A parcel locker's travelling mast, about 390 kg when loaded, stands on a carriage with two upright sides 110 mm apart that straddle a rail head 104 mm wide; this is the side with the drives, and 150 are needed a year. From the mast's middle and the rail's running surface it takes M10 wheel axles at ±780, 40 up; M12 roller studs at ±700, 27 down; M10 idler axles at ±101, 60 up, with 8 mm of sideways adjustment; 90 mm bearing spigots at 0 and ±449, 78 up, each with four M6 screws at ±36.5; and 100 mm square gearboxes at 0 and ±274, 242 up, with 20 mm output shafts that pass through the plate, M8 screws at ±36 and 6 mm of height adjustment. The uprights' M8 threads are at ±380 (155, 225 and 290 up) and ±440 (155 up), a deck lies between the sides with its top 140 up, end plates close the carriage at ±850, and the rail's foot is 70 down. The lifts' cheeks come down beside the uprights in this side's own plane, from ±396 outward and to 229 up, where their buffers touch.

Wheels, shafts, idlers and gearboxes must all agree in position, so they share one plate: S235, 6.35 mm thick and 1,700 mm long. A single laser cut places every bore and slot.

The outline follows the work. The lower edge hangs 50 mm below the running surface to reach the hold-down rollers, and stays 20 mm clear of the rail's foot. The upper edge is a rib 15 mm above the deck, and rises to 305 mm only at the three gearboxes and the uprights' inner screws. Slots let the gearboxes and idlers move to tension their belts.

The weakest section lies at ±440, where a lift shaft's bore and an upright's screw hole cut through a height of 220 mm. If half the mast's weight, 1,900 N, came down at each upright, 370 mm inside the wheels, two sides would share the moment: at ±440, 340 mm inside the wheels, 323 N·m on 33 cm³, or 10 MPa. Between the gearboxes, where the plate is only 205 mm high, it is 351 N·m on 44 cm³, or 8 MPa. The plate is there for stiffness and threads, not strength. It is tapped, and coated once the carriage is welded.

The model, in CadQuery:

```python
"""Carriage front. z = 0 is the floor, 150 below the rail's running surface; y = 0 is the plate's outer face."""

import math
import cadquery as cq

PLATE = 6.35
THICK = 9.53
CLEAR = {3: 3.4, 4: 4.5, 5: 5.5, 6: 6.6, 8: 9, 10: 11}  # ISO 273 medium clearance holes
COLUMN = 500
RAIL_HEAD_T = 12
TRACK_Z = 150
MAIN_D = 77.7
MAIN_BACK = 2.5
ROLLER_D = 30
ROLLER_HOLE = 12.2
WHEEL_D = 80
IDLER_D = 120
LOADER_X = 1.5 * COLUMN
CARRIAGE_X = 850
CARRIAGE_Z = 100
RIB_Z = 305
HORN_Z = 320
LUG_Z = 455
WHEEL_X, HOLD_X = 780, 700
WHEEL_Z, HOLD_Z = TRACK_Z + WHEEL_D / 2, TRACK_Z - RAIL_HEAD_T - ROLLER_D / 2 - 0.2
OMEGA_X, OMEGA_Z = MAIN_D / 2 + MAIN_BACK + IDLER_D / 2, TRACK_Z + IDLER_D / 2
LOADER_W = 500
BACK_X = LOADER_X - LOADER_W / 2 - THICK
LIFT_PULLEY_X = BACK_X - MAIN_BACK - MAIN_D / 2
SHAFT_Z = 228
TRAVEL_STAGE = 164
LIFT_STAGE = 240
GEARBOX = 100
GEARBOX_Z = SHAFT_Z + TRAVEL_STAGE
GEARBOX_SCREW = 36
LIFT_GEARBOX_X = LIFT_PULLEY_X - math.sqrt(LIFT_STAGE**2 - TRAVEL_STAGE**2)
SPIGOT_D = 90
HOUSING_SCREWS = [(sx * 36.5, sz * 36.5) for sx in (-1, 1) for sz in (-1, 1)]
UPRIGHT_X = 410
UPRIGHT_W = 100
FOOT_SCREWS = [(-30, 305), (-30, 375), (-30, 440), (30, 305)]
OMEGA_SLOT = 8
GEARBOX_SLOT = 6
CHAIN_ARM_SCREWS = [(170, 255), (230, 255)]
SHAFT_XS, GEARBOX_XS = (-LIFT_PULLEY_X, 0, LIFT_PULLEY_X), (-LIFT_GEARBOX_X, 0, LIFT_GEARBOX_X)


def both(half):
    return -half, half


def mirrored(half):
    """A symmetric outline from its right half."""
    return [*half, *[(-u, v) for u, v in reversed(half) if u]]


def square(half, u=0, v=0):
    return [(u + a * half, v + b * half) for a in (-1, 1) for b in (-1, 1)]


lugs = True

strap, horn = UPRIGHT_X - 18, UPRIGHT_X + UPRIGHT_W / 2 + 10
inner = LIFT_GEARBOX_X - GEARBOX / 2 - 4 if lugs else strap - 40
top = [(CARRIAGE_X, CARRIAGE_Z), (CARRIAGE_X, RIB_Z), (horn + 70, RIB_Z), (horn, HORN_Z), (strap, HORN_Z), (strap, LUG_Z), (inner, LUG_Z), (inner, RIB_Z)]
middle = [(GEARBOX / 2 + 4, RIB_Z), (GEARBOX / 2 + 4, LUG_Z)] if lugs else []

part = (
    cq.Workplane("XZ")
    .polyline(mirrored(top + middle))
    .close()
    .extrude(-PLATE)
    .edges("|Y")
    .filter(lambda e: abs(e.Center().x) < CARRIAGE_X - 1)
    .fillet(8)
)
part = (
    part.pushPoints([(x, SHAFT_Z) for x in SHAFT_XS])
    .circle(SPIGOT_D / 2 + 0.1)
    .cutBlind(-PLATE)
    .pushPoints([(x, OMEGA_Z) for x in both(OMEGA_X + OMEGA_SLOT / 2 - 1)])
    .slot2D(CLEAR[10] + OMEGA_SLOT, CLEAR[10])
    .cutBlind(-PLATE)
)
if lugs:
    part = (
        part.pushPoints([(x, GEARBOX_Z) for x in GEARBOX_XS])
        .circle(20)
        .cutBlind(-PLATE)
        .pushPoints([p for x in GEARBOX_XS for p in square(GEARBOX_SCREW, x, GEARBOX_Z)])
        .slot2D(CLEAR[8] + GEARBOX_SLOT, CLEAR[8], 90)
        .cutBlind(-PLATE)
    )
part = (
    part.pushPoints([(x + dx, SHAFT_Z + dz) for x in SHAFT_XS for dx, dz in HOUSING_SCREWS])
    .circle(6 / 2)
    .cutBlind(-PLATE)
    .pushPoints([(x, WHEEL_Z) for x in both(WHEEL_X)])
    .circle(CLEAR[10] / 2)
    .cutBlind(-PLATE)
    .pushPoints([(x, HOLD_Z) for x in both(HOLD_X)])
    .circle(ROLLER_HOLE / 2)
    .cutBlind(-PLATE)
    .pushPoints([(s * (UPRIGHT_X + x), z) for s in (-1, 1) for x, z in FOOT_SCREWS])
    .circle(CLEAR[8] / 2)
    .cutBlind(-PLATE)
)
if not lugs:
    part = part.pushPoints(CHAIN_ARM_SCREWS).circle(6 / 2).cutBlind(-PLATE)

result = part
```
